The pan-tilt head's arm rises beside the camera and carries it from one side. Datum: pan axis, arm's underside.

A pan-drive plate, 8 mm thick, closes the underside from x −122 to 63; its M5 threads are at x −104 and 50, y ±40. The drive with its slip ring stands 55 mm high. The tilt axis is horizontal, along x, at z 292. Its reducer sits on the wall whose camera-side face is at x −155: body 84 mm, output 64, eight M3 screws on 76 mm. Its motor mount, 78 mm lower, needs M3 threads at ±9 × ±39. This drive reaches 48 mm in. Its encoder's read head passes through the same wall, on a line 45° down toward −y from the tilt axis: it needs a slot 8 mm wide, out to 46.5 mm from the axis, and an M3 thread at 55. Just beyond the slot, the lip of a 96 mm dust seal runs on the camera-side face. An M5 set screw plugs a hole in the wall at y −55, at x −169, z 322.

Room is also needed for a 90 × 70 board (holes 78 × 62), two drives of 42 × 40 and three 12 mm lamps, and everything must stay accessible. The 20 kg camera hangs over the pan axis; its cradle sweeps 197 mm round the tilt axis. Stiffness matters most. 60 yearly.

Twenty kilograms, 174 mm from the upright's neutral line, bend it with 34 N m. A hollow section does this best: 110 mm deep and 60.5 thick, with 8 mm walls on three sides, it has about 590,000 mm⁴ and turns by about 0.2 mrad between limb and tilt axis, leaving aside the reducer's opening. A separate cover closes the outer side.

The limb is 61 mm high. Under its 5 mm roof that leaves 56 for the 55 mm drive, and its top stays 34 mm below the cradle's sweep.

At this volume I mill it from one billet of aluminium 6061-T6, so no joint lies between limb and upright. It is hollowed from the outer side and from below while the billet is whole and easy to clamp, then cut to its L. A 28 mm radius fills the inner corner.

Long screws pass through the limb into the pan plate; solid bosses round them stop the roof from being squeezed. The reducer sits in a seat 3 mm deep. The board and both drives are screwed to the upright's inner wall, in reach once the cover is off.

CAD program (CadQuery, mm):

```python
"""Arm. One billet, hollow from its outer side and from below."""

from math import cos, radians, sin
import cadquery as cq

DOWN = (0, 0, -1)
LEFT = (-1, 0, 0)
RIGHT = (1, 0, 0)
FRONT = (0, -1, 0)
SIDES = (-1, 1)
LEAD_IN = 0.5
PITCH = {3: 0.5, 4: 0.7, 5: 0.8, 6: 1, 8: 1.25, 10: 1.5}
CLEARANCE = {3: 3.4, 4: 4.5, 5: 5.5, 6: 6.6, 8: 9, 10: 11}
SHEET = 1.5
BOARD_L = 90
BOARD_W = 70
BOARD_HOLE_XY = [(sx * (BOARD_L / 2 - 6), sy * (BOARD_W / 2 - 4)) for sx in SIDES for sy in SIDES]
LAMP_D = 12
HEAD_DRIVE_L = 42
EAR = 4
ARM_OUT, ARM_IN, ARM_END, ARM_H, LIMB_H, ARM_D = -217, -155, 66, 344, 61, 110
ARM_R_OUT, ARM_R_IN, ARM_R_TOP, ARM_R_END, ARM_R_EDGE, TILT_H = 80, 28, 25, 8, 3, 292
ARM_WALL, END_WALL, ROOF, PAN_PLATE_X, LEDGE = 8, 6, 5, -122, 5
PAN_SCREW_XS, PAN_SCREW_Y, BOSS_R = (-104, 50), 40, 7
PAN_SCREW_XY = [(x, s * PAN_SCREW_Y) for x in PAN_SCREW_XS for s in SIDES]
ARM_COVER_HS, ARM_COVER_X = (100, 200, 300), -129
LAMP_X, LAMP_HS, PLUG_XZ = -197, (247, 268, 289), (-169, 322)
HEAD_BOARD_H, HEAD_DRIVE_H, HEAD_DRIVE_Y = 144, 82, 23
REDUCER_D = 84
REDUCER_Z = 5
REDUCER_PCD = 76
OUTPUT_D = 64
FLAT_MOTOR_X = 78
MOUNT_SCREW_XY = [(sx * 9, sy * 39) for sx in SIDES for sy in SIDES]
READ_ANGLE, READ_FROM, READ_TO, READ_W, READ_SCREW = 45, 28, 46.5, 8, 55  # its slot ends inside the dust seal's lip


def circle_of(pcd, count, start=0):
    return [(pcd / 2 * cos(radians(start + 360 * k / count)), pcd / 2 * sin(radians(start + 360 * k / count))) for k in range(count)]


def shifted(points, by):
    return [(x + by[0], y + by[1]) for x, y in points]


def block(x0, x1, y0, y1, z0, z1, r, corners="|Z"):
    """A block between its faces, with corners of radius r."""
    return cq.Workplane("XY").box(x1 - x0, y1 - y0, z1 - z0, centered=False).translate((x0, y0, z0)).edges(corners).fillet(r)


def drill(part, plane, points, d, depth):
    return part.cut(cq.Workplane(plane).pushPoints(points).circle(d / 2).extrude(-depth))


def tap(part, plane, points, m, depth, spare=3):
    """A blind tapped hole, drilled some pitches deeper than its thread."""
    part = drill(part, plane, points, m, depth)
    return drill(part, plane, points, m - PITCH[m], depth + spare * PITCH[m])


REDUCER_XY = circle_of(REDUCER_PCD, 8, 22.5)


def drive_seat(part):
    """What a wall needs to carry one drive module"""
    face_x = ARM_IN - ARM_WALL
    face = cq.Plane(origin=(face_x, 0, TILT_H), xDir=DOWN, normal=LEFT)
    step = cq.Plane(origin=(ARM_IN - REDUCER_Z, 0, TILT_H), xDir=DOWN, normal=LEFT)
    part = drill(part, face, [(0, 0)], OUTPUT_D + 2, ARM_WALL)
    # a bore that fits, with its lead-in
    part = drill(part, face, [(0, 0)], REDUCER_D, ARM_WALL - REDUCER_Z)
    lead_in = cq.Solid.makeCone(REDUCER_D / 2 + LEAD_IN, REDUCER_D / 2, LEAD_IN, cq.Vector(face_x, 0, TILT_H), cq.Vector(*RIGHT))
    part = part.cut(cq.Workplane(obj=lead_in))
    part = drill(part, step, REDUCER_XY, 3, REDUCER_Z)
    read_slot = (
        cq.Workplane(face)
        .transformed(rotate=(0, 0, READ_ANGLE))
        .center((READ_FROM + READ_TO) / 2, 0)
        .slot2D(READ_TO - READ_FROM, READ_W)
        .extrude(-ARM_WALL)
    )
    part = part.cut(read_slot)
    screws = circle_of(2 * READ_SCREW, 1, READ_ANGLE) + shifted(MOUNT_SCREW_XY, (FLAT_MOTOR_X, 0))
    return tap(part, face, screws, 3, 5.3, 2)


inside, back = ARM_D - 2 * ARM_WALL, ARM_OUT + SHEET
arm = (
    cq.Workplane("XZ", origin=(0, ARM_D / 2, 0))
    .polyline([(back, SHEET), (PAN_PLATE_X, SHEET), (PAN_PLATE_X, 0), (ARM_END, 0), (ARM_END, LIMB_H), (ARM_IN, LIMB_H), (ARM_IN, ARM_H), (back, ARM_H)])
    .close()
    .extrude(ARM_D)
)
arm = arm.edges(cq.selectors.NearestToPointSelector((back, 0, SHEET))).fillet(ARM_R_OUT - SHEET)
arm = arm.edges(cq.selectors.NearestToPointSelector((ARM_IN, 0, LIMB_H))).fillet(ARM_R_IN)
arm = (
    arm.edges("<Y or >Y")
    .edges(cq.selectors.BoxSelector((ARM_IN - 1, -ARM_D, LIMB_H - 1), (ARM_END - 1, ARM_D, ARM_H - 1)))
    .fillet(ARM_R_EDGE)
)
arm = arm.intersect(block(ARM_OUT, ARM_END, -ARM_D / 2, ARM_D / 2, -50, ARM_H, ARM_R_TOP, "|X"))
arm = arm.intersect(block(ARM_OUT - 50, ARM_END, -ARM_D / 2, ARM_D / 2, 0, ARM_H, ARM_R_END))
arm = arm.cut(block(ARM_OUT, ARM_IN - ARM_WALL, -inside / 2, inside / 2, -50, ARM_H - END_WALL, ARM_R_TOP - END_WALL, "|X"))

# leaves a solid boss round each screw of the pan plate
(near, far), wall, boss = PAN_SCREW_XS, inside / 2, PAN_SCREW_Y - BOSS_R
edge = [(ARM_OUT - 50, wall), (near - BOSS_R, wall), (near - BOSS_R, boss), (near + BOSS_R, boss), (near + BOSS_R, wall), (far - BOSS_R, wall), (far - BOSS_R, boss), (ARM_END - END_WALL, boss)]
hollow = (
    cq.Workplane("XY")
    .polyline([(x, -y) for x, y in edge] + edge[::-1])
    .close()
    .extrude(LIMB_H - ROOF)
)
hollow = hollow.edges("|Z").filter(lambda e: abs(e.Center().y) < PAN_SCREW_Y and e.Center().x < far).fillet(5)
hollow = hollow.edges("|Z").filter(lambda e: abs(e.Center().y) > wall - 1 or e.Center().x > far).fillet(8.5)
arm = arm.cut(hollow)
arm = arm.cut(block(PAN_PLATE_X - 12, ARM_END - 3, -inside / 2 - LEDGE + 3, inside / 2 + LEDGE - 3, 0, ARM_WALL, 9))

arm = drive_seat(arm)
arm = (
    arm.copyWorkplane(cq.Workplane("XY", origin=(0, 0, LIMB_H)))
    .pushPoints(PAN_SCREW_XY)
    .cskHole(CLEARANCE[5], 2.24 * 5, 90, depth=LIMB_H - ARM_WALL)
)

cover_ys = [s * (ARM_D - ARM_WALL) / 2 for s in SIDES]
arm = tap(arm, cq.Plane(origin=(back, 0, 0), xDir=FRONT, normal=LEFT), [(y, h) for y in cover_ys for h in ARM_COVER_HS], 3, 8)
arm = tap(arm, cq.Plane(origin=(0, 0, SHEET), xDir=RIGHT, normal=DOWN), [(ARM_COVER_X, y) for y in cover_ys], 3, 8)

head_board = shifted(BOARD_HOLE_XY, (0, HEAD_BOARD_H))
head_drives = [(s * HEAD_DRIVE_Y, HEAD_DRIVE_H + e * (HEAD_DRIVE_L / 2 - EAR)) for s in SIDES for e in SIDES]
arm = tap(arm, cq.Plane(origin=(ARM_IN - ARM_WALL, 0, 0), xDir=FRONT, normal=LEFT), head_board + head_drives, 3, 5.3, 2)

front = cq.Plane(origin=(0, -ARM_D / 2, 0), xDir=RIGHT, normal=FRONT)
arm = drill(arm, front, [(LAMP_X, h) for h in LAMP_HS], LAMP_D, ARM_WALL)
arm = drill(arm, front, [PLUG_XZ], 5, ARM_WALL)

result = arm
```
